- Carries and turns an indexing cam. Datum: the cam's middle; drive end −, free end +.
- Cam: bore 50.8, ends at ±130, driven by a 12.7 square key 190.5 long. It must be adjustable by a few millimetres along the shaft.
- At each end of the cam: a KM10 locknut (M50 x 1.5, 11 wide) and a 1.25 mm tab washer with a 6 mm inner tab.
- Taper bearings 32208, bore 40, their cone backs at ±157 facing the cam.
- Lip seals for Ø35, between 199.5 and 206.5 at both ends.
- Drive end: reducer's hollow shaft, bore 30 H7, from −218 to −360, clamped by a shrink disc.
- Free end: switch cam, bore 30, from 215 to 233.
- Torque: 114 N m, peaks of 200. Thrust: 13.5 kN either way.
- Oil inside the seals; 60 a year.

Every neighbour but the key slides on from an end, so the diameters fall outward: 50.8, M50, 48, 40, 35 and 30 mm. The 48 mm collar passes the nut's thread and gives the bearing cone its shoulder.

The shaft is 42CrMo4 as sold, turned from bar. Its seats are ground between centres, for which both ends have centre holes.

The cam's seat ends at ±124, 6 mm inside the cam, and the threads run on to ±148. Both nuts can therefore follow the cam as it is shifted, and lock it there. The key lies in a round-ended slot, and short slots take the washers' tabs.

The weakest section in torsion is the 29.4 mm relief behind the drive end's seat: 16 x 200,000 / (π x 29.4³) = 40 N/mm² at peak torque, which is light for this steel. The shrink disc grips a plain 30 h6 end, with no keyway. Long tapers before the 35 mm seats spare the seal lips.

The part in FreeCAD (millimetres):

```python
"""Camshaft. Both ends are 30 h6; the threads are M50 x 1.5, for KM10 nuts."""

import math
import FreeCAD as App
import Part
from FreeCAD import Vector

CAM_BORE = 50.8
KEY_W = 12.7
KEY_L = 190.5
KEY_FLOOR = 18.25
CAM_SEAT_END = 124
THREAD_D = 50
THREAD_END = 148
COLLAR_D, SHOULDER = 48, 157
SEAL_D, SEAL_SEAT_END = 35, 214
SHAFT_END_D, DRIVE_END, FREE_END = 30, 360, 236
NECK = (5.2, 1.15, 30)  # width, depth and slope of the relief behind a thread, DIN 76
RELIEF, RELIEF_R = (2.5, 0.3, 15), 0.6  # the same at a ground shoulder, DIN 509 E
CENTRE_D, CENTRE_PILOT, CENTRE_DEPTH = 6.7, 3.15, 7  # centre holes DIN 332 A
TAB_W = 6
TAB_R = 22.5
TAPER_BORE = 40
TAPER_T = 24.75
SHAFT_SLOTS = [  # middle, length, width and floor: for the key, then for the inner tabs of the tab washers
    (0, KEY_L, KEY_W, KEY_FLOOR),
    *[(s * (CAM_SEAT_END + SHOULDER) / 2, SHOULDER - CAM_SEAT_END + TAB_W, TAB_W + 0.2, TAB_R - 0.3) for s in (-1, 1)],
]


def outline(*points):
    """Straight lines through points (r, z) of a half section through the z axis."""
    return Part.makePolygon([Vector(r, 0, z) for r, z in points])


def revolved(wire):
    """The solid that a closed half section makes around the z axis."""
    return Part.Face(wire).revolve(Vector(0, 0, 0), Vector(0, 0, 1), 360)


def shaft_steps(end):
    """From the middle of the cam to one end: diameter, where it ends, and its lead-in along and across."""
    return [(CAM_BORE - 0.02, CAM_SEAT_END, 1, (CAM_BORE - 0.02 - THREAD_D) / 2),
            (THREAD_D, THREAD_END, 1, 1),
            (COLLAR_D, SHOULDER, 0.3, 0.3),
            (TAPER_BORE + 0.015, SHOULDER + TAPER_T - 1, 1.5, 0.5),  # k6
            (SEAL_D, SEAL_SEAT_END, 4, 1.5),
            (SHAFT_END_D - 0.01, end, 1, 1)]  # h6


def shaft_line(steps):
    """The outline of those steps, from the middle outward."""
    points, z = [], 0
    for d, to, along, across in steps:
        points += [(d / 2, z), (d / 2, to - along), (round(d / 2 - across, 4), to)]
        z = to
    return list(dict.fromkeys(points))


def shaft_reliefs(way):
    """Mouth, foot of the slope and corner at the shoulder, of the relief behind the thread and of those of the ground seats."""
    steps, reliefs = shaft_steps(FREE_END), []
    for k, (width, depth, slope) in ((1, NECK), (3, RELIEF), (4, RELIEF), (5, RELIEF)):
        r, shoulder, run = round(steps[k][0]) / 2, steps[k - 1][1], 1 / math.tan(math.radians(slope))
        reliefs.append([(r + 0.5, way * (shoulder + width + 0.5 * run)), (r - depth, way * (shoulder + width - depth * run)), (r - depth, way * shoulder)])
    return reliefs


def relief_ring(mouth, foot, corner, way):
    """The ring that a relief takes away, with its corner rounded."""
    r, z = corner
    start, end = (r + RELIEF_R, z), (r, z + way * RELIEF_R)
    bulge = RELIEF_R * (1 - math.sqrt(0.5))
    lines = outline(start, (mouth[0], z), mouth, foot, end)
    arc = Part.Arc(Vector(end[0], 0, end[1]), Vector(r + bulge, 0, z + way * bulge), Vector(start[0], 0, start[1]))
    return revolved(Part.Wire(lines.Edges + [arc.toShape()]))


def slot(middle, length, width, floor):
    """A round-ended slot along z, from its floor outward along x."""
    y, z = width / 2, (length - width) / 2
    a, b = Vector(floor, -y, middle - z), Vector(floor, -y, middle + z)
    c, d = Vector(floor, y, middle + z), Vector(floor, y, middle - z)
    wire = Part.Wire([
        Part.LineSegment(a, b).toShape(),
        Part.Arc(b, Vector(floor, 0, middle + length / 2), c).toShape(),
        Part.LineSegment(c, d).toShape(),
        Part.Arc(d, Vector(floor, 0, middle - length / 2), a).toShape(),
    ])
    return Part.Face(wire).extrude(Vector(KEY_W, 0, 0))


drive, free = (shaft_line(shaft_steps(end))[1:] + [(0, end)] for end in (DRIVE_END, FREE_END))
points = [(r, -z) for r, z in drive[::-1]] + free
shaft = revolved(outline(*points, points[0]))
for way, end in ((-1, DRIVE_END), (1, FREE_END)):
    for mouth, foot, corner in shaft_reliefs(way):
        shaft = shaft.cut(relief_ring(mouth, foot, corner, way))
    centre, inward = Vector(0, 0, way * end), Vector(0, 0, -way)
    shaft = shaft.cut(Part.makeCylinder(CENTRE_PILOT / 2, CENTRE_DEPTH, centre, inward))
    shaft = shaft.cut(Part.makeCone(CENTRE_D / 2, 0, CENTRE_D / 2 / math.tan(math.radians(30)), centre, inward))
for middle, length, width, floor in SHAFT_SLOTS:
    shaft = shaft.cut(slot(middle, length, width, floor))

result = shaft.removeSplitter()
Part.show(result)
```
